Our spraying drone has a formed plastic canopy over its hub, and I need the piece that ties its flank to the hub plate at four places. Measure x outward from the craft's middle and z up from the plate's top.

- Plate: 2.28 mm thick, with two 3.4 mm holes at x = 106.5 and 113, reached from below.
- Canopy: 1.8 mm wall. Its inner face stands at x = 123.2 at plate level and leans inward by 3°. An M3 screw enters square to the flank, through a hole at z = 4.5.

The canopy weighs about 0.3 kg. At three times its weight, that is some 2 N a bracket. It comes off at every service, so the threads see frequent use, in damp air with traces of spray. We need 1,600 a year.

The piece has to turn a vertical joint into a nearly horizontal one, and its threads must last. The load is trivial, so the threads set the size. I mill it from 6061-T6 bar, 7 mm wide, 8 mm high and 20.2 mm long.

The nose is cut at 3°, so the canopy's wall lies flat on it and is not bent when the screw is tightened. Two M3 threads run right through from below, 6.5 mm apart. Two screws keep the bracket from turning.

The canopy's thread enters the nose square to its face and is 5.5 mm deep, with a 7 mm drilling. That drilling stops about 1.5 mm short of the nearer vertical thread, so the two never meet. At 7 mm wide there are 2 mm of metal on each side of the M3 threads.

CAD program (FreeCAD, mm):

```python
"""Canopy bracket. x = 0 is its inner end, 103 mm out from the craft's middle; z = 0 is the plate's top."""

import math
import FreeCAD as App
import Part
from FreeCAD import Vector

PITCH = {3: 0.5, 4: 0.7, 5: 0.8, 6: 1.0}
BRACKET_THREAD = 5.5
HUB_PLAN = [(0, -161, 300), (72, -157, 35), (141, -88, 16), (125, -62, 20), (125, 62, 20), (141, 88, 16), (74, 155, 35), (0, 169, 60)]  # x, y, radius
BRACKET_X = 103
BRACKET_W = 7
BRACKET_H = 8
BRACKET_HOLES = (3.5, 10)
CANOPY_WALL = 1.8
CANOPY_DRAFT = 3
CANOPY_SIDE, CANOPY_SCREW_Z = HUB_PLAN[3][0], 4.5
X = Vector(1, 0, 0)
Z = Vector(0, 0, 1)


def tan(degrees):
    return math.tan(math.radians(degrees))


def hole(shape, at, along, d, depth):
    return shape.cut(Part.makeCylinder(d / 2, depth, at, along))


def blind_thread(shape, at, along, d, depth):
    """A tapped hole, drilled three pitches deeper."""
    shape = hole(shape, at, along, d, depth)
    return hole(shape, at, along, d - PITCH[d], depth + 3 * PITCH[d])


def canopy_screw_place(side, y):
    """A point on the canopy's drafted flank and the direction pointing out."""
    at = Vector(side * (CANOPY_SIDE - CANOPY_SCREW_Z * tan(CANOPY_DRAFT)), y, CANOPY_SCREW_Z)
    return at, Vector(side, 0, tan(CANOPY_DRAFT)).normalize()


BRACKET_L = CANOPY_SIDE - CANOPY_WALL - BRACKET_X
flank, outward = canopy_screw_place(1, 0)
BRACKET_NOSE = flank + outward * (0.05 - CANOPY_WALL)

corners = [(0, 0), (BRACKET_L, 0), (BRACKET_L - BRACKET_H * tan(CANOPY_DRAFT), BRACKET_H), (0, BRACKET_H)]
profile = Part.makePolygon([Vector(x, -BRACKET_W / 2, z) for x, z in corners + corners[:1]])
part = Part.Face(profile).extrude(Vector(0, BRACKET_W, 0))
for x in BRACKET_HOLES:
    part = hole(part, Vector(x, 0, 0), Z, 3, BRACKET_H)
part = blind_thread(part, BRACKET_NOSE - X * BRACKET_X, outward * -1, 3, BRACKET_THREAD)

result = part
Part.show(result)
```
